When a prosthetic elbow is locked, this part passes 45 N m, in either direction, from the forearm's axle to a pawl in the upper arm. The axle is a 12 mm square bar, 11.98 mm across its flats and rounded to 15.6 mm across its corners, and 25 mm of its length is free between two stop plates. The pawl's square tooth is 2 mm thick. It points at the axle's centre, reaches in to 19.2 mm radius, and covers the band from the middle of that length to 9.5 mm on one side; the pawl's body stays outside 21.2 mm. It must find a seat every 12° of elbow bend. Angles run anticlockwise from the direction of the wrist, seen from the side away from the tooth's band. In the forearm's axes, square to the axle's flats, the seat for the straight arm lies at 205.7° and the last, for 132°, at 73.7°. Above the axle, from 17 mm over its centre, the drum turns in a window of the elbow's frame. The window leaves 0.3 mm on each side of the tooth's band and ends 13 mm in front of the axle's centre, with corners of 1.6 mm radius. Axle and drum can float 0.2 mm to either side. Twenty a year; greased, under covers.

At the tooth's working radius of 20.1 mm, 45 N m becomes 2.24 kN on one notch. That asks for hardened steel: 42CrMo4, turned, notched on the mill, broached and then hardened. Hardening can use up the square's 0.02 mm of play, so the hole is stoned to fit the axle afterwards.

The rim is 42 mm across, which gives the tooth 1.8 mm of flank, and 9.5 mm wide like the tooth. Twelve notches, each 2.1 mm wide, leave lands 1.9 mm thick at the root. The load bends a land with about 550 MPa.

The notches have parallel walls, so the push stays square to the tooth and does not wedge it out. Their round floors lie below the tooth's tip, so it seats on its flanks.

Beside the rim the drum is only a 20 mm hub, which saves mass and still leaves 1.9 mm of steel over the corners of the square. The hub fills the full 25 mm, so the drum also keeps the stop plates apart.

Both edges of the rim have a 0.5 mm chamfer. Sharp edges would have practically no gap at the front corners of the frame's window. When the drum floats 0.2 mm to one side, they would cut 0.16 mm into the frame, and a 0.3 mm chamfer would clear it by only 0.04 mm. With 0.5 mm the gap there is 0.1 mm, as much as the float leaves along the window's straight sides.

The part in build123d (millimetres):

```python
"""Lock drum.

The origin is on the axle's centre, at the hub's end on the side of the tooth's band. Z runs along the axle, so the middle of the free length is at z = 12.5; X points to the wrist.
"""

import math
from build123d import *

FLEX_RANGE = (-5, 135)
AXLE = 12
DRUM_R, DRUM_HUB, DRUM_WIDTH, DRUM_FILLET, LOCK_Y = 21, 20, 25, 0.8, (0, 9.5)
DRUM_CHAMFER = 0.5  # keeps the rim's edges off the corners of the frame's window
LOCK_STEP, TOOTH, TOOTH_DEPTH, NOTCH_PLAY = 12, 2, 1.8, 0.1
PAWL_AT = (-23.5, 11)
X, Y, Z = Vector(1, 0, 0), Vector(0, 1, 0), Vector(0, 0, 1)
CUT = Mode.SUBTRACT


def polar(r, angle):
    return r * math.cos(math.radians(angle)), r * math.sin(math.radians(angle))


def closed(spans):
    """A face from spans, each a point or the three points of an arc, joined by straight lines."""
    edges = []
    for span, following in zip(spans, spans[1:] + spans[:1]):
        if len(span) == 3:
            edges.append(Edge.make_three_point_arc(*span))
        if (span[-1] - following[0]).length > 1e-6:
            edges.append(Edge.make_line(span[-1], following[0]))
    return Face(Wire(edges))


def outline(*corners):
    """A polygon of corners (x, y) or (x, y, fillet radius)."""
    points, spans = [Vector(c[0], c[1]) for c in corners], []
    for k, (corner, p) in enumerate(zip(corners, points)):
        a, b = (points[k - 1] - p).normalized(), (points[(k + 1) % len(points)] - p).normalized()
        r, half = corner[2] if len(corner) > 2 else 0, math.radians(a.get_angle(b)) / 2
        spans.append([p + a * (r / math.tan(half)), p + (a + b).normalized() * (r / math.sin(half) - r), p + b * (r / math.tan(half))] if r else [p])
    return closed(spans)


def belt(*discs):
    """The outline that runs anticlockwise round discs (x, y, radius); a negative radius is a hollow."""
    normals = [math.atan2(b[1] - a[1], b[0] - a[0]) - math.acos((a[2] - b[2]) / math.dist(a[:2], b[:2])) for a, b in zip(discs, discs[1:] + discs[:1])]
    spans = []
    for k, (x, y, r) in enumerate(discs):
        sweep = (normals[k] - normals[k - 1]) % math.tau - math.tau * (r < 0)
        spans.append([Vector(x + r * math.cos(t := normals[k - 1] + f * sweep), y + r * math.sin(t)) for f in ((0, 0.5, 1) if r else (0,))])
    return closed(spans)


def oblong(x0, x1, y0, y1, r=0):
    return outline((x0, y0, r), (x1, y0, r), (x1, y1, r), (x0, y1, r))


def prism(face, axis, low, high):
    """A sketch extruded along X (drawn in y, z), Y (drawn in x, z) or Z (drawn in x, y)."""
    plane, along = {"X": (Plane.YZ, X), "Y": (Plane.XZ, Y), "Z": (Plane.XY, Z)}[axis]
    return Solid.extrude(Pos(along * low) * (plane * face), along * (high - low))


def pad(face, axis, low, high, mode=Mode.ADD):
    add(prism(face, axis, low, high), mode=mode)


def spin(profile, place=Location(), mode=Mode.ADD):
    """A profile of (radius, z) revolved about Z."""
    add(place * Solid.revolve(Plane.XZ * outline(*profile), 360, Axis.Z), mode=mode)


def square(play=0.0):
    return oblong(*(-AXLE / 2 - play, AXLE / 2 + play) * 2, 1)


TOOTH_ANGLE = math.degrees(math.atan2(PAWL_AT[1], PAWL_AT[0]) - math.acos((DRUM_R - TOOTH_DEPTH / 2) / math.hypot(*PAWL_AT)))
DRUM_NOTCHES = [[polar(r, TOOTH_ANGLE + 90 - flex) for r in (DRUM_R + 2, DRUM_R - TOOTH_DEPTH - 0.2)] for flex in range(0, FLEX_RANGE[1], LOCK_STEP)]
RIM_Z = [DRUM_WIDTH / 2 - y for y in LOCK_Y[::-1]]
DRUM_PROFILE = [(0, 0), (DRUM_HUB / 2, 0), (DRUM_HUB / 2, RIM_Z[0], DRUM_FILLET), (DRUM_R - DRUM_CHAMFER, RIM_Z[0]), (DRUM_R, RIM_Z[0] + DRUM_CHAMFER),
                (DRUM_R, RIM_Z[1] - DRUM_CHAMFER), (DRUM_R - DRUM_CHAMFER, RIM_Z[1]), (DRUM_HUB / 2, RIM_Z[1], DRUM_FILLET),
                (DRUM_HUB / 2, DRUM_WIDTH), (0, DRUM_WIDTH)]

with BuildPart() as part:
    spin(DRUM_PROFILE)
    for ends in DRUM_NOTCHES:
        pad(belt(*((x, y, (TOOTH + NOTCH_PLAY) / 2) for x, y in ends)), "Z", *RIM_Z, CUT)
    pad(square(), "Z", 0, DRUM_WIDTH, CUT)

result = part.part
```
